- This piece closes a stator slot toward the rotor: it keeps the wires in and insulates them from the tooth tips.
- Datum: motor axis. Tooth tips' inner faces lie at radius 19.6; the mouth between them is 2.2 mm wide.
- The slot is 4.9 mm wide there, widening outward by 0.54 mm per mm of radius. Its flanks carry a 0.25 mm film from radius 19.8 outward.
- Core length 74.9 mm; the film stands out to 80 mm in all.
- It slides in lengthwise with the coil, which presses it toward the mouth.
- 400 V, class F, about 130 °C, resin-soaked.
- 72,000 a year, twelve per motor.

A flat strip would close the mouth, but current could creep round its edges to the tooth tips. The wedge is therefore a U. Its base lies on the tips and its legs run up inside the slot's film, lapping it by 3.2 mm, so that is the way from wire to iron within the core. At the core's ends the way is shorter: little more than the 2.55 mm by which wedge and film stand out.

It is polyester film faced with aramid paper for class F, cut on a steel-rule die and folded hot. At 0.35 mm it is thicker than the slot's film, since its base must bridge the 2.2 mm mouth under the push of the wires.

The base is 4.4 mm wide, the slot's width less the film on both sides. The folds are rounded 0.75 mm outside. The length is 80 mm, equal to the film's, so the lap continues past both ends of the core.

The part in FreeCAD (millimetres):

```python
"""Slot wedge."""

from math import cos, radians, sin, tan
import FreeCAD as App
import Part
from FreeCAD import Vector

LAMINATIONS, LAMINATION_T = 214, 0.35
STACK_L = LAMINATIONS * LAMINATION_T
SLOTS = 12
TOOTH_W = 5.4
SLOT_TOP = 19.6
SLOT_ANGLE = 360 / SLOTS
LINER_T, LINER_OUT = 0.25, 2.5
LINER_LIP = SLOT_TOP + 0.2  # where the tooth tip's fillet ends
WEDGE_T, WEDGE_R, WEDGE_LAP = 0.35, 0.75, 3.2  # the wedge is a U whose legs lie inside the liner: so long is the way from the wires to the iron within the core
WEDGE_END = LINER_LIP + WEDGE_LAP
LINER_L = round(STACK_L + 2 * LINER_OUT)


def slope(angle):
    return tan(radians(angle))


def outline(points):
    """A closed face through points; a third number rounds that corner."""
    corners = [Vector(p[0], p[1], 0) for p in points]
    arcs, ends = [], []
    for i, p in enumerate(points):
        corner = corners[i]
        if len(p) < 3:
            arcs.append(None)
            ends.append((corner, corner))
            continue
        r = p[2]
        before = (corners[i - 1] - corner).normalize()
        after = (corners[(i + 1) % len(corners)] - corner).normalize()
        half = before.getAngle(after) / 2
        start = corner + before * (r / tan(half))
        end = corner + after * (r / tan(half))
        middle = corner + (before + after).normalize() * (r / sin(half) - r)
        arcs.append(Part.Arc(start, middle, end).toShape())
        ends.append((start, end))
    edges = []
    for i, arc in enumerate(arcs):
        if arc:
            edges.append(arc)
        edges.append(Part.LineSegment(ends[i][1], ends[(i + 1) % len(ends)][0]).toShape())
    return Part.Face(Part.Wire(edges))


def flank(u, inset=0.0):
    """Half the width of a slot at u from the axis, inset from the tooth."""
    return u * slope(SLOT_ANGLE / 2) - (TOOTH_W / 2 + inset) / cos(radians(SLOT_ANGLE / 2))


def wedge_outline():
    base, inner_end = SLOT_TOP + WEDGE_T, WEDGE_END + WEDGE_T * sin(radians(SLOT_ANGLE / 2))
    side = [(SLOT_TOP, flank(SLOT_TOP, LINER_T), WEDGE_R), (WEDGE_END, flank(WEDGE_END, LINER_T)), (inner_end, flank(inner_end, LINER_T + WEDGE_T)), (base, flank(base, LINER_T + WEDGE_T), WEDGE_R - WEDGE_T)]
    back = [(p[0], -p[1], *p[2:]) for p in reversed(side)]
    return outline(side + back)


def make_wedge():
    """Polyester film, folded to a U."""
    profile = wedge_outline().translated(Vector(0, 0, -LINER_L / 2))
    return profile.extrude(Vector(0, 0, LINER_L))


result = make_wedge()
Part.show(result)
```
